- Job: hold a gas bottle down in its saddle on a probe's arm.
- The bottle is 48 mm across. Its axis lies 15 mm above the saddle's flat face, which is the datum.
- The saddle is 12 mm thick along the bottle and has two M3 threads in that face, 31.5 mm to each side of the axis.
- At one end the bottle's fill valve is bolted in a second frame, which holds the bottle lengthwise.
- The bottle may not rattle or creep along at launch. Full, with its valves, it weighs about 0.6 kg; at 15 g it pulls away from the saddle with 88 N.
- Quantity: 3 a year.

To stop rattling, the band must press on the bottle before any load comes. I make its bow 0.3 mm too low: the inside is 38.7 mm above the saddle's face, where the bottle's top is at 39. Drawing down the two screws pulls it tight.

It is a strip of stainless steel, 12 mm wide like the saddle and 0.8 mm thick, cut flat by laser. The feet are bent on a brake and the bow is rolled to 24 mm inside radius. Thin strip wraps the bottle instead of touching it at one line.

The feet are the weak point. Each leg takes 44 N, about 4.4 mm from the edge of the screw's head: 190 N mm on a section modulus of 1.28 mm³, or 150 MPa. The steel yields at about 205. Drawing the feet down by 0.3 mm does more: they yield after about 0.02 mm and take nearly all the rest as a set. They still pull. A fully yielded foot carries 205 MPa on 1.92 mm³, or 394 N mm. That is 90 N on each leg and 180 N on the bottle, twice the 88 N. But only some 0.03 mm of spring is left behind this grip, so the grip has to be tested, and a strap that has been taken off is replaced by a new one. Lengthwise, at a friction of 0.2, strap and saddle hold only about 72 N of the same 88, so there the bottle relies on the second frame. The feet span 74 mm and have 3.4 mm holes.

The model, in CadQuery:

```python
"""Bottle strap."""

import cadquery as cq

CLEAR = {2: 2.4, 2.5: 2.9, 3: 3.4, 4: 4.5, 5: 5.5, 6: 6.6}
BOTTLE = 48
BOTTLE_R = 61
FRAME_T = 12
SADDLE = 46
STRAP_T, STRAP_BEND, STRAP_SCREWS, STRAP_SPAN, STRAP_PULL = 0.8, 1, 63, 74, 0.3


r, t, b, foot = BOTTLE / 2, STRAP_T, STRAP_BEND, STRAP_SPAN / 2
top = BOTTLE_R - SADDLE + r - STRAP_PULL  # made short, so that it presses the bottle into the saddle
strap = (
    cq.Workplane("YZ")
    .moveTo(foot, 0)
    .lineTo(foot, t)
    .lineTo(r + t + b, t)
    .tangentArcPoint((-b, b))
    .lineTo(r + t, top - r)
    .threePointArc((0, top + t), (-r - t, top - r))
    .lineTo(-r - t, t + b)
    .tangentArcPoint((-b, -b))
    .lineTo(-foot, t)
    .lineTo(-foot, 0)
    .lineTo(-r - t - b, 0)
    .tangentArcPoint((b + t, b + t))
    .lineTo(-r, top - r)
    .threePointArc((0, top), (r, top - r))
    .lineTo(r, b + t)
    .tangentArcPoint((b + t, -b - t))
    .close()
    .extrude(FRAME_T / 2, both=True)
)
screws = (
    cq.Workplane("XY")
    .pushPoints([(0, side * STRAP_SCREWS / 2) for side in (-1, 1)])
    .circle(CLEAR[3] / 2)
    .extrude(t)
)

result = strap.cut(screws)
```
